- Holds one battery pack on the side of a drone's body. Ten are needed a year.
- Pack: 175 x 58 x 65 mm, 1.4 kg, put in from outside. Its leads leave at the left end, seen from outside.
- Foam pads, 15 x 15 mm, stand under and behind the pack at 64 mm either side of the middle, and a fifth at the middle of the right end. Each has 4.5 mm of room, and they take up the pack's swelling.
- Datum: middle of the body's edge, on the lower plate's upper face. The upper plate is 37 mm above. Both have M4 holes 11 mm inboard, 70 mm either side.
- Door: 179.4 x 67.4 x 4 mm. A tongue 2.4 mm thick reaches 3.5 mm beyond its right end.
- A 16 x 1.5 mm strap holds door and pack at the left end. It goes through the door's slot, 16 mm below the door's middle, and passes behind the cage under the lower plate, which is 4 mm thick.
- Landings at 3 g; damp and mud.

A pack at 3 g weighs 41 N, so stiffness and easy handling set the shape, not strength. Printing PA12 from powder needs no tooling for ten cages, and leaves the door's undercut and the lattice free.

The box is 190 x 69 x 74 mm with 3 mm walls. The left end is open for the leads. At the right end a 1.4 mm lip catches the door's tongue; at the left the strap goes round a 3.5 mm post and through a slot in the back.

Two lugs, 14 mm wide and 36.7 mm tall, slip between the plates with 0.3 mm of play. The plates' bolts pass through them, so the full gap resists tipping. Small lead-ins on their noses help them in.

Shallow seats locate the pads under and behind the pack; the fifth sticks to the middle of the cross in the closed end. Triangles in the roof, windows in the back and a cross in the closed end take out weight and let air to the pack.

The part in CadQuery (millimetres):

```python
"""Left cage. Its back lies on y = 0, the pack goes in from -y and its leads leave at -x.
The origin lies 0.5 mm outside the brief's datum and 1 mm above it."""

import cadquery as cq

CLEAR = {2: 2.4, 2.5: 2.9, 3: 3.4, 4: 4.5, 5: 5.5, 6: 6.6}
BODY_Z = 758  # underside of the bottom plate
PLATE_T, PLATE_GAP = 4, 37
PLATE_HALF = 160
FLOOR_Z = BODY_Z + PLATE_T
CAGE_L, CAGE_DEEP, CAGE_H, CAGE_WALL = 190, 69, 74, 3
CAGE_Z, CAGE_BACK = 763, PLATE_HALF + 0.5
LATTICE_N, LATTICE_PITCH, LATTICE_BASE, LATTICE_BAR, LATTICE_H = 8, 20.5, 26, 5, 23
LUG_X, LUG_Y, LUG_W, LUG_PLAY = 70, 149, 14, 0.3
DOOR_T = 4
DOOR_LIP = 6.5
DOOR_POST = 3.5
BATTERY = (175, 58, 65)
BATTERY_PAD, BATTERY_PAD_X, BATTERY_PAD_ROOM = (15, 15, 6), 64, 4.5  # foam under, behind and beyond the pack, squeezed by a quarter; it takes up 2 mm of swelling each way
STRAP_W = 16
STRAP_X = 89
STRAP_SLOT = 3
STRAP_Z = -16


def block(xs, ys, zs):
    centre = (sum(xs) / 2, sum(ys) / 2, sum(zs) / 2)
    return cq.Workplane("XY", origin=centre).box(abs(xs[1] - xs[0]), abs(ys[1] - ys[0]), abs(zs[1] - zs[0]))


def lattice():
    """Two rows of triangles, mirrored about the middle bar."""
    pattern = cq.Sketch()
    for k in range(LATTICE_N):
        x = (k - (LATTICE_N - 1) / 2) * LATTICE_PITCH
        base, tip = (LATTICE_BAR + LATTICE_H, LATTICE_BAR)[::1 if k % 2 == 0 else -1]
        for side in (-1, 1):
            corners = [(x - LATTICE_BASE / 2, side * base), (x + LATTICE_BASE / 2, side * base), (x, side * tip)]
            if side * (tip - base) < 0:
                corners.reverse()
            pattern = pattern.polygon(corners + corners[:1])
    return pattern.reset().vertices().fillet(1).reset()


def strap_slot(z):
    return block((STRAP_X - STRAP_SLOT, STRAP_X), (-CAGE_DEEP, 0), (z - STRAP_W / 2 - 0.5, z + STRAP_W / 2 + 0.5))


def make_right_cage():  # its back lies on y = 0; the pack goes in from -y, and its leads leave at +x
    half, lug_z = CAGE_L / 2, FLOOR_Z - CAGE_Z
    inside = (CAGE_WALL - CAGE_H / 2, CAGE_H / 2 - CAGE_WALL)
    cage = (
        block((-half, half), (-CAGE_DEEP, 0), (-CAGE_H / 2, CAGE_H / 2))
        .edges("|X").chamfer(1.5)
        .cut(block((CAGE_WALL - half, half), (CAGE_WALL - CAGE_DEEP, -CAGE_WALL), inside))
        .cut(block((DOOR_LIP - half, half), (-CAGE_DEEP, -CAGE_WALL), inside))  # the doorway
        .cut(block((CAGE_WALL - half, 0), (CAGE_WALL / 2 - 0.1 - CAGE_DEEP, -CAGE_WALL), inside))  # the door's tongue goes behind this lip
        .union(block((half - DOOR_POST, half), (-CAGE_DEEP, 8 - CAGE_DEEP), inside))
    )

    # seats for the pads under and behind the pack
    pad_x, pad_y = BATTERY_PAD[0] + 1, BATTERY_PAD[1] + 1
    under = CAGE_H / 2 - CAGE_WALL - BATTERY[2]
    behind = DOOR_T + BATTERY[1] - CAGE_DEEP
    for x in (-BATTERY_PAD_X, BATTERY_PAD_X):
        xs = (x - pad_x / 2, x + pad_x / 2)
        cage = cage.cut(block(xs, (-(CAGE_DEEP + pad_y) / 2, (pad_y - CAGE_DEEP) / 2), (under - BATTERY_PAD_ROOM, under)))
        cage = cage.cut(block(xs, (behind, behind + BATTERY_PAD_ROOM), (-pad_y / 2, pad_y / 2)))

    cage = cage.cut(
        cq.Workplane("XY", origin=(0, -CAGE_DEEP / 2, CAGE_H / 2 - CAGE_WALL))
        .placeSketch(lattice())
        .extrude(CAGE_WALL)
    )

    # the cross in the closed end
    cross = cq.Sketch().rect(CAGE_DEEP - 18, CAGE_H - 18)
    for turn in (-47, 47):
        cross = cross.rect(CAGE_L, 8, angle=turn, mode="s")
    cage = cage.cut(
        cq.Workplane("YZ", origin=(-half, -CAGE_DEEP / 2, 0)).placeSketch(cross).extrude(CAGE_WALL)
    )

    # windows in the back
    cage = cage.cut(
        cq.Workplane("XZ")
        .pushPoints([(-28, 0), (28, 0)])
        .rect(48, 52)
        .extrude(CAGE_WALL)
        .edges("|Y").fillet(8)
    )

    # lugs that stand between the plates
    lug_y, lug_h = CAGE_BACK - LUG_Y, PLATE_GAP - LUG_PLAY
    lug = (
        cq.Workplane("XY", origin=(0, lug_y, lug_z))
        .moveTo(-LUG_W / 2, -lug_y - 1.5)
        .lineTo(LUG_W / 2, -lug_y - 1.5)
        .lineTo(LUG_W / 2, 0)
        .threePointArc((0, LUG_W / 2), (-LUG_W / 2, 0))
        .close()
        .moveTo(0, 0)
        .circle(CLEAR[4] / 2)
        .extrude(lug_h)
    )
    for x in (-LUG_X, LUG_X):
        cage = cage.union(lug.translate((x, 0, 0)))

    # lead-ins on their noses
    for z in (lug_z, lug_z + lug_h):
        cage = cage.cut(
            cq.Workplane("YZ", origin=(0, lug_y + LUG_W / 2, z))
            .polyline([(-2.5, 0), (0.5, -1.2), (0.5, 1.2)])
            .close()
            .extrude(half, both=True)
        )
    return cage.cut(strap_slot(STRAP_Z))


result = make_right_cage().mirror("YZ")
```
